- Sets the thickness left on leather passing over a spinning cup-shaped knife.
- Datum: knife axis; x with the leather, y back, z up, mm. The cutting edge is a circle of radius 56.5 at x = 4.
- Leather up to 4 thick arrives from −x on a 50 wide roller whose crown has radius 56 about the knife axis.
- Holder: flat cheek at x = 0, with the pivot at y = 25, z = 83. An 8 mm pin is pressed into this part; its 12.5 × 3 head must not stand out.
- Bevel screw, M5, from behind at x = −4.5, z = 108, touching at y = 0. A leaf spring presses opposite it. Swing 8°.
- Load: 100 N upward anywhere on the working face.
- Must slide off toward −x and not mark the leather. 300 a year.

Leather rubs here all day, so I mill the foot from C45, harden it and polish the sole. Left sharp, the edges of the sole's hollow, at x = 3.5 and at both sides, would mark the leather. So all edges of the hollow and the sole's four upright corners have a 0.5 mm radius, polished with the sole.

The sole is hollow, radius 57, which leaves 0.5 mm over the edge when the two circles share an axis. It is 50 mm wide like the roller and ends at x = 3.5, just before the edge; the radius there begins at x = 3. On the entry side a 30° cone opens it by 5.5 mm, enough for 4 mm leather, and leaves about 5.3 mm of straight sole between the radii.

The body is a 9 mm plate lying on the cheek, with a reamed 8 mm hole and a 13 × 3 sink for the pin's head. An upright tail, 6 mm thick, stands between screw and spring. A 100 N push at the front end acts 50 mm from the pivot and the screw 25 mm, so the tail takes 200 N. Ten millimetres below the screw that gives 2,000/54 = 37 MPa. The push loads the solid screw, not the spring.

The part in FreeCAD (millimetres):

```python
"""Foot. The knife axis lies at y = 0, z = 94 here, so z is 94 more than in the brief."""

from math import hypot, radians, tan

import FreeCAD as App
import Part
from FreeCAD import Vector

CLOSE = 0.02  # the play of what keeps foot and edge at their distance
AXIS = 94
FOOT_PIVOT = (25, 177)
FOOT_X = (-9, -CLOSE)
SOLE_X = (-12, 3.5)
SOLE_H = 7
LEAD_IN, LEAD_ANGLE = 5.5, 30  # height and slope of the lead-in under the sole's toe
SOLE_EASE = 0.5  # radius of the sole's edges, which must not mark the leather
FOOT_BACK = [(-25, 174), (4, 174), (7, 182), (-6, 186), (-6, 210), (0, 210), (0, 192), (20, 187), (35, 187), (35, 169), (25, 160)]
KNIFE_D = 117
KNIFE_WALL = 2
EDGE_R = KNIFE_D / 2 - KNIFE_WALL
SOLE_R = EDGE_R + 0.5
ROLLER_L = 50

half = ROLLER_L / 2
outline = [(-half, AXIS), *FOOT_BACK, (half, AXIS), (-half, AXIS)]
profile = Part.makePolygon([Vector(FOOT_X[0], y, z) for y, z in outline])
foot = Part.Face(profile).extrude(Vector(FOOT_X[1] - FOOT_X[0], 0, 0))
for y, z in FOOT_BACK:
    radius = 8 if y > half else 4.5 if y > 3 or z == FOOT_BACK[6][1] else 2
    corner = Vector(sum(FOOT_X) / 2, y, z)
    edge = min(foot.Edges, key=lambda e: e.CenterOfMass.distanceToPoint(corner))
    foot = foot.makeFillet(radius, [edge])

# the round bodies point to -X, which puts their seams at the bottom, clear of the sole
sole_end = Vector(SOLE_X[1], 0, AXIS)
to_toe = Vector(-1, 0, 0)
sole_w = SOLE_X[1] - SOLE_X[0]
sole = Part.makeBox(sole_w, ROLLER_L, 2 * SOLE_R, Vector(SOLE_X[0], -half, AXIS)).common(
    Part.makeCylinder(SOLE_R + SOLE_H, sole_w, sole_end, to_toe)
)

# lead-in for the leather
lead_l = (LEAD_IN + 1) / tan(radians(LEAD_ANGLE))
lead_in = Part.makeCone(SOLE_R - 1, SOLE_R + LEAD_IN, lead_l, Vector(SOLE_X[0] + lead_l, 0, AXIS), to_toe)

body = foot.fuse(sole).removeSplitter()
body = body.cut(Part.makeCylinder(SOLE_R, sole_w, sole_end, to_toe))
body = body.cut(lead_in).removeSplitter()


def axis_distance(edge):
    middle = edge.valueAt((edge.FirstParameter + edge.LastParameter) / 2)
    return hypot(middle.y, middle.z - AXIS)


# the sole's two ends and its hollow: all but the upper rims, clear of the leather
sole_edges = [e for e in body.Edges if axis_distance(e) < SOLE_R + SOLE_H - 0.1]
body = body.makeFillet(SOLE_EASE, sole_edges)

pivot = Vector(FOOT_X[0], *FOOT_PIVOT)
bore = Part.makeCylinder(8 / 2, sole_w, pivot, Vector(1, 0, 0))
counterbore = Part.makeCylinder(13 / 2, 3, pivot, Vector(1, 0, 0))
result = body.cut(bore.fuse(counterbore))
Part.show(result)
```
